Design the seal between a water tank's hatch and its lift-off lid. The tank holds 4.5 litres of clean or dirty water and is carried by hand, so water sloshes against the hatch, at a head of up to about 100 mm.

The hatch is an opening of 124 x 90 mm with 24 mm corners at the tank's top face. Its wall goes 8.6 mm down and closes in by 1°. The lid's plug is 118 x 84 mm with 21 mm corners at the same height, also narrows by 1°, and reaches 8 mm down. Both are long mouldings that vary by a few tenths. The owner should open the lid with about 30 N. With two tanks in each product, that makes 400,000 a year.

A gap of 3 mm all round that varies by tenths rules out a solid ring: squeezed enough to seal at the wide spots, it would jam at the narrow ones. A thin fin takes up the scatter with little force.

The seal is a silicone band, 6 mm high and about 1.15 mm thick, with a 0.7 mm fin round its foot. The fin reaches 0.4 mm beyond the hatch's outline at the top face. Down where it works the wall has closed in by another 0.1 mm, and the band moves the fin out by 0.25 mm when it is stretched onto the plug, so the fin is bent by 0.75 mm. Drawing the lid should take about 30 N, which is to be tested.

The band is made 0.25 mm smaller than the plug on each side, so it lies snug when it is stretched on. That is a stretch of only 0.4 %, which at a modulus of about 2 MPa grips with some 0.5 N, against the 30 N that draws the lid. The fin presses the band onto the plug no harder than it presses on the hatch, so on the plug as drawn, which is smooth and narrows, the band can slip off and stay behind in the hatch. The lid's designer is therefore asked for a rounded bead on the plug, which it must get before the lid is made: 1 mm proud all round, right under the band, in the 2 mm that the plug reaches below it. The band stretches by some 2 % to pass over it. The bead stands out less than the band and leaves 2 mm to the hatch's wall, so the fin has room to fold down as the lid is drawn. The model shows only the seal. Silicone stays supple in water and detergent. Compression moulding suits the thin fin.

The model, in FreeCAD:

```python
"""Tank seal as moulded, neither stretched nor bent, at its place in the closed hatch. The tank's top face is at z = 441.6, and x = y = 0 is the tank's middle."""

import math

import FreeCAD as App
import Part
from FreeCAD import Vector

DRAFT = 1
STRETCH = 0.25  # of silicone on or in its seat, a side
TANK_TOP = 439
HATCH = ((-62, 62), (-106, -16))
TANK_WALL = 2.6
SEAL_GAP = 3


def rect(x, y, r, z):
    corners = (
        (x[1] - r, y[1] - r),
        (x[0] + r, y[1] - r),
        (x[0] + r, y[0] + r),
        (x[1] - r, y[0] + r),
    )
    arcs = [
        Part.makeCircle(r, Vector(cx, cy, z), Vector(0, 0, 1), 90 * i, 90 * (i + 1))
        for i, (cx, cy) in enumerate(corners)
    ]
    edges = []
    for i, arc in enumerate(arcs):
        edges.append(Part.makeLine(arcs[i - 1].Vertexes[-1].Point, arc.Vertexes[0].Point))
        edges.append(arc)
    return Part.Wire(edges)


def hatch_plan(by, z):
    return rect(*((low - by, high + by) for low, high in HATCH), 24 + by, z)


def prism(by, start, end, draft=DRAFT):
    """The hatch's plan, larger by this much a side, at its size at start and narrowing toward end."""
    inset = abs(end - start) * math.tan(math.radians(draft))
    return Part.makeLoft([hatch_plan(by, start), hatch_plan(by - inset, end)], True, True)


gap = SEAL_GAP
top = TANK_TOP + TANK_WALL
foot = TANK_TOP + TANK_WALL - 6  # the lid's plug needs a bead right below here, to hold the band

seal = prism(0.9 - gap, foot, top)
seal = seal.fuse(Part.Face(hatch_plan(0.4, foot)).extrude(Vector(0, 0, 0.7))).removeSplitter()
seal = seal.cut(prism(-gap - STRETCH, top, foot)).removeSplitter()

result = seal
Part.show(result)
```
